In a mower's height adjuster a nut climbs a steel M8 × 1.25 screw by 15 mm either way from the middle and moves a lever through a 4 mm cross dowel; it normally lifts 10 N, but the drive can give 100 N. From the screw's axis and the dowel's level, the dowel crosses 22 mm out and shifts 1.5 mm inward as the lever swings, a fixed wall 11 to 14 mm out on that side has an upright slot 4.4 mm wide at its narrowest, open at its foot and closed 8 mm above the dowel's highest place, and a sensor below looks for a 6 × 3 mm magnet 23 mm out, 6 mm aside and 9 mm down. There is room for 10 mm below the dowel and 24 mm above, the maker's moulds can't unscrew a core, and 20,000 are needed a year.

The load hangs 22 mm beside the screw, so the nut wants to tilt. I make it 16 mm tall, twice the thread's diameter. At 100 N the ends of the thread then press sideways with 100 × 22 / 16 = 138 N, which PA6 takes, and PA6 runs well on steel.

A flat arm, 3.8 mm thick, goes out through the slot in the wall. The slot keeps the nut from turning, so it needs no guide of its own. The arm ends in a fork with a gap of 4.1 mm, open at the tip and 10 mm deep, in which the dowel can slide as the lever swings.

A small pocket beside the fork, open downward, takes the magnet. It is 0.15 mm wider than the magnet, which would fall out, so the magnet is glued in.

The piece is injection moulded, and one slide forms the fork. The thread can't be moulded here, so the hole is cored, then drilled and tapped.

The model, in CadQuery:

```python
"""Lift nut. The screw's axis is at x = y = 0, out is -x, aside is -y, and the dowel's level is z = 133."""

import cadquery as cq

PIN_DRAFT = 0.6

LIFT_AT = (272, -52)
CUP_PIVOT_X = 250
PIVOTS_Z = (133, 158)
NUT_TOP = 140
NUT_HIGH = 16
HOME_MAGNET = (249, -58)


def lever_slot():
    x0, x1 = -60, CUP_PIVOT_X + 5 - LIFT_AT[0]
    return cq.Workplane("XY").box(x1 - x0, 6, 4.1).translate(((x0 + x1) / 2, 0, PIVOTS_Z[0]))


foot, magnet = NUT_TOP - NUT_HIGH, (HOME_MAGNET[0] - LIFT_AT[0], HOME_MAGNET[1] - LIFT_AT[1])
rib_start, rib_end = -5, CUP_PIVOT_X - 5 - LIFT_AT[0]

nut = cq.Workplane("XY", origin=(0, 0, foot)).circle(14.6 / 2).extrude(NUT_HIGH, taper=PIN_DRAFT)
rib = (
    cq.Workplane("XY", origin=((rib_start + rib_end) / 2, 0, foot))
    .rect(rib_start - rib_end, 3.8)
    .extrude(NUT_HIGH, taper=PIN_DRAFT)
)
magnet_boss = cq.Workplane("XY", origin=(*magnet, foot)).circle(9.4 / 2).extrude(4.6, taper=PIN_DRAFT)

screw_bore = cq.Workplane("XY", origin=(0, 0, foot)).circle(8 / 2).extrude(NUT_HIGH)
magnet_bore = cq.Workplane("XY", origin=(*magnet, foot)).circle(6.15 / 2).extrude(3)

result = nut.union(rib).union(magnet_boss).cut(screw_bore).cut(magnet_bore).cut(lever_slot())
```
